- Carries the foot's spring blades and turns on the ankle of a prosthetic leg, 12.5° each way.
- Datum: the pivot's axis, x to the rear, z up, with the ankle in mid-travel.
- The ankle housing's lug is 22 mm wide and reaches 9 mm below the pivot. Beside it the housing leaves a radius of 17.3 mm free; elsewhere its underside is at z = -3. The pivot pin is 10 mm, 40 long.
- Two pistons press down on hardened pads, 12 mm across, centred at x = ±22.25, with undersides at z = -17.
- The blades clamp on a face 31 mm from the pivot, which rises 12.5° to the rear. Two M8 bolts lie 28 mm behind the pivot along that face, 23 mm apart, and reach 8.6 mm past the blades. At the front the blades bend upward under load.
- The foot cover leaves 44 mm of width.
- Load: 170 N m at toe-off, 7.7 kN on one pad.
- Wet. 500 a year.

With 7.7 kN on a pad and 1.4 kN at the toe, the pivot carries 6.3 kN. Two cheeks, 8.8 mm thick, share it: 36 MPa on the 10 mm pin, which is pressed in. The gap between them is 22.4 mm, and their radius is 16.5.

The block is milled from 7075, 40 mm wide and 71.5 long. Its deck lies at z = -14. Swung 12.5°, the deck's rear corner rises to -4.6 and stays 1.6 mm under the housing. Pockets 3 mm deep hold the pads, so the piston's force goes into solid metal.

The blade face ends at the front in a round of 25 mm radius. The blades wrap over it instead of bending at an edge. The two M8 threads are tapped right through behind the rear pad; toe-off pulls each bolt with about 3.1 kN.

Rounded plan corners suit the foot cover. Hard anodising protects it from wet and wear.

The model, in CadQuery:

```python
"""Foot bracket."""

import math
import cadquery as cq


def tan(angle):
    return math.tan(math.radians(angle))


ANKLE_SWING = 12.5
PRESS = 0.03
HARD_PLAY = 0.1
CUTTER_R = 3.3  # milled inside corners
CHEEK_R = 16.5
BRACKET_HALF = 20
KNUCKLE_HALF = 11
PIVOT = (10, 40)
NOSE_R = 14
BRACKET_X, BRACKET_NOSE, FULCRUM = (-29.5, 42), 15, (12, 25)  # the round that the blades bend over: its lead and radius
WEAR_PAD = (12, 3)
DISH_ARM = 22.25
BLADE_SEAT = -31
BLADE_KNEE = 6
BOLT_D = 8
HEEL_TAPPED = 14
HEEL_BOLTS = [(28, y) for y in (-11.5, 11.5)]

BLADE_FACE = cq.Location((0, 0, 0), (0, 1, 0), -ANKLE_SWING) * cq.Location((0, 0, BLADE_SEAT))  # the bracket's underside
CHEEK_GAP = KNUCKLE_HALF + 0.2


def bracket_foot():
    """Its side outline under the pistons' deck, from the front."""
    front, rear = BRACKET_X
    toe_x, _, toe_z = (BLADE_FACE * cq.Location((BLADE_KNEE - FULCRUM[0], 0, 0))).toTuple()[0]
    heel_x, _, heel_z = BLADE_FACE.toTuple()[0]
    corners = [
        (front, -NOSE_R),
        (front, -NOSE_R - 8),
        (toe_x, toe_z),
        (rear, heel_z + (rear - heel_x) * tan(ANKLE_SWING)),
        (rear, -NOSE_R),
    ]
    return (
        cq.Workplane("XZ")
        .polyline(corners)
        .close()
        .extrude(BRACKET_HALF, both=True)
        .edges(cq.selectors.NearestToPointSelector((front, 0, -NOSE_R - 8)))
        .fillet(4)
        .edges(cq.selectors.NearestToPointSelector((toe_x, 0, toe_z)))
        .fillet(FULCRUM[1])
    )


def bracket_plan():
    front, rear = BRACKET_X
    return (
        cq.Workplane("XY", origin=((front + rear) / 2, 0, 0))
        .box(rear - front, 2 * BRACKET_HALF, 80)
        .edges("|Z and <X")
        .fillet(BRACKET_NOSE - 3)
        .edges("|Z and >X")
        .fillet(4)
    )


cheeks = (
    cq.Workplane("XY", origin=(0, 0, -NOSE_R - 6))
    .box(2 * (CHEEK_R - 1), 2 * BRACKET_HALF, NOSE_R + 6, centered=(True, True, False))
    .union(cq.Workplane("XZ").circle(CHEEK_R).extrude(BRACKET_HALF, both=True))
)
wear_pads = (
    cq.Workplane("XY", origin=(0, 0, -NOSE_R))
    .pushPoints([(DISH_ARM, 0), (-DISH_ARM, 0)])
    .circle((WEAR_PAD[0] + HARD_PLAY) / 2)
    .extrude(-WEAR_PAD[1])
)
heel_bolts = (
    cq.Workplane("XY", origin=(0, 0, BLADE_SEAT))
    .pushPoints(HEEL_BOLTS)
    .circle(BOLT_D / 2)
    .extrude(HEEL_TAPPED)
    .rotate((0, 0, 0), (0, 1, 0), -ANKLE_SWING)
)

result = (
    bracket_foot()
    .union(cheeks)
    # the inside corners beside the cheeks, at the deck and under the round
    .edges(cq.selectors.BoxSelector((-CHEEK_R, -1, -NOSE_R - 1), (CHEEK_R, 1, -5)))
    .fillet(CUTTER_R)
    .intersect(bracket_plan())
    .cut(
        cq.Workplane("XY", origin=(0, 0, -NOSE_R))
        .box(80, 2 * CHEEK_GAP, 40, centered=(True, True, False))
    )
    .cut(wear_pads)
    .cut(cq.Workplane("XZ").circle((PIVOT[0] - PRESS) / 2).extrude(BRACKET_HALF, both=True))
    .cut(heel_bolts)
)
```
